In a robot's wrist joint this part holds the motor's stator and the front shaft bearing in line with a strain wave gear. Taking the gear's Ø70 rear face as datum, the gear has a Ø54 recess 1.9 mm deep and a hollow of Ø35, with its wave generator 15.5 mm down; the 17 × 26 × 5 bearing lies 1.5 to 6.5 mm down with a 17 × 28 × 4 seal below it, while the Ø48 × 12 stator core starts 7 mm up, has a key groove 2.1 mm wide and 1.4 mm deep and 3.5 mm of winding at each end, and a bearing plate, centred by a Ø48.29 spigot 1.5 mm long, closes the motor 25.5 mm up with three M2.5 screws on Ø53. A cast web with a Ø58.1 hole clamps the part from above with eight M3 screws on Ø64, where a Ø3 dowel, two M2 screws and eight 4.2 mm key passages must also pass; the brake brings 40 N m at the joint, and the winding may reach 110 °C.

Everything here must share one axis, so I turn it from 6061 bar, which also leads the motor's heat away. The front bearing goes in from the gear's side: its seat and the Ø53.99 gear pilot are then cut in one chucking. A ring in a groove holds the bearing against a 3.5 mm shoulder.

The Ø32 nose reaches into the gear, 1.5 mm clear of the hollow's wall, and stops 3 mm above the wave generator. A 4 mm flange is clamped between gear and web and has all the passages on Ø64.

The barrel is Ø57.5, so it passes the web. The stator sits in a Ø48.04 bore with epoxy cured at 130 °C. Aluminium shrinks more than steel on cooling, so below the curing heat, and thus still at 110 °C, the barrel presses on the bond. A Ø2 pin through the wall keys the core. Windings keep 1.5 mm from the floor, and a notch in the rim lets the motor lead out.

The model, in FreeCAD:

```python
"""Small motor housing. z = 0 is the face of the link that the joint turns; the gear's rear face lies at z = 25.5, and the bearing plate is above."""

import math
import FreeCAD as App
import Part
from FreeCAD import Vector

PLAY = 0.04
LEAD = 0.5
SLIP = 0.1
PRESS = 0.02
CLOSE = 0.01  # play of the pilots that centre a gear on its motor housing
PITCH = {2: 0.4, 2.5: 0.45, 3: 0.5, 4: 0.7, 5: 0.8, 6: 1, 8: 1.25}
CLEARANCE = {2: 2.4, 2.5: 2.9, 3: 3.4, 4: 4.5, 5: 5.5, 6: 6.6, 8: 9}
RUN_OUT = 2  # pitches of drilled hole under a blind thread


class SMALL:
    cap_m = 2.5
    m, count, fix_circle = 3, 8, 64
    link_circle = 64
    hold_m = 2  # what keeps the gear shut and clocked without its housing
    gear_d, race, brim_top = 70, 54, 25.5  # gear
    mount_top, barrel, barrel_top, nose = 29.5, 57.5, 51, 32  # motor housing
    stator, stack_z, stack, coil, coil_gap = 48, 32.5, 12, 3.5, 1.5  # frameless motor
    bearing, front_z, shaft_seal = (17, 26, 5), 19, (17, 28, 4)
    plate_circle = 53


RING_GROOVE = 0.7
HOLD_ANGLE = 135
GEAR_DOWEL_ANGLE = 225
GEAR_PILOT = 1.5
NOTCH = 7
KEY_HOLE = 4.2
STATOR_PIN = 2
STATOR_PIN_ANGLE = 210
PLUG_ANGLE = {"motor": 90}


def around(r, angle, z=0):
    return Vector(r * math.cos(math.radians(angle)), r * math.sin(math.radians(angle)), z)


def circle_of(diameter, count, start=0, z=0):
    return [around(diameter / 2, start + 360 * k / count, z) for k in range(count)]


def half_section(*corners):
    """Corners (diameter, z) or (diameter, z, chamfer) of a turned shape, as a face to revolve about Z."""
    plain, points = [Vector(c[0] / 2, 0, c[1]) for c in corners], []
    for k, (corner, here) in enumerate(zip(corners, plain)):
        beside = (plain[k - 1], plain[(k + 1) % len(plain)])
        points += [here + (p - here).normalize() * corner[2] for p in beside] if len(corner) > 2 else [here]
    return Part.Face(Part.makePolygon(points + [points[0]]))


def holes(points, d, depth):
    """A set of like holes, drilled down from their points."""
    return [Part.makeCylinder(d / 2, depth, p, Vector(0, 0, -1)) for p in points]


def brim_holes(s, top, t):
    """For the web's screws, the two holding screws, the dowel, and the key passages."""
    return [*holes(circle_of(s.fix_circle, s.count, 180 / s.count, top), CLEARANCE[s.m], t),
            *holes(circle_of(s.fix_circle, 2, HOLD_ANGLE, top), CLEARANCE[s.hold_m], t),
            *holes([around(s.fix_circle / 2, GEAR_DOWEL_ANGLE, top)], s.m + SLIP, t),
            *holes(circle_of(s.link_circle, s.count, 90 / s.count, top), KEY_HOLE, t)]  # a quarter of a pitch from the web's screws


def plate_holes(s):
    """Blind threads for the bearing plate, with the drilled holes under them."""
    points = circle_of(s.plate_circle, 3, 0, s.barrel_top)
    return holes(points, s.cap_m, 6) + holes(points, s.cap_m - PITCH[s.cap_m], 6 + RUN_OUT * PITCH[s.cap_m])


def stator_pin_hole(s):
    start = around(s.barrel / 2 + LEAD, STATOR_PIN_ANGLE, s.stack_z + s.stack / 2)
    depth = (s.barrel - s.stator) / 2 + 2 * LEAD
    return Part.makeCylinder((STATOR_PIN - PRESS) / 2, depth, start, around(-1, STATOR_PIN_ANGLE))


s = SMALL

(_, outside, width), (_, seal, seal_w) = s.bearing, s.shaft_seal
groove, groove_z = outside + 1, s.front_z - RING_GROOVE  # for the ring under the front bearing
shaft_seal_top = s.front_z - 2
nose, spigot = shaft_seal_top - seal_w, s.brim_top - GEAR_PILOT
room, floor = s.stator - 2, s.stack_z - s.coil - s.coil_gap  # room for the end windings
seat, mouth, stack_top = s.stator + PLAY, s.stator + 0.3, s.stack_z + s.stack

# the front bearing goes in from the gear's side, so that its seat and the gear's pilot are turned at once
section = half_section(
    (seal, nose, LEAD), (s.nose, nose, LEAD), (s.nose, spigot), (s.race - CLOSE, spigot, 0.3), (s.race - CLOSE, s.brim_top),
    (s.gear_d - 0.2, s.brim_top), (s.gear_d - 0.2, s.mount_top, LEAD), (s.barrel, s.mount_top), (s.barrel, s.barrel_top, 0.3),
    (mouth, s.barrel_top, 0.3), (mouth, stack_top + 1), (seat, stack_top), (seat, s.stack_z), (room, s.stack_z), (room, floor),
    (outside - 3, floor, LEAD), (outside - 3, s.front_z + width), (outside, s.front_z + width), (outside, shaft_seal_top, 0.3),
    (seal, shaft_seal_top))
housing = section.revolve(Vector(0, 0, 0), Vector(0, 0, 1), 360)
housing = housing.cut(Part.makeCylinder(groove / 2, RING_GROOVE, Vector(0, 0, groove_z)))

# the motor lead turns upward here
notch = Part.makeBox(3 * NOTCH, NOTCH, NOTCH - 1,
                     Vector(s.plate_circle / 2 - 1.5 * NOTCH, -NOTCH / 2, s.barrel_top - (NOTCH - 1)))
notch.rotate(Vector(0, 0, 0), Vector(0, 0, 1), PLUG_ANGLE["motor"])
housing = housing.cut(notch)

housing = housing.cut([*brim_holes(s, s.mount_top, s.mount_top - s.brim_top), *plate_holes(s), stator_pin_hole(s)])

result = housing.removeSplitter()
Part.show(result)
```
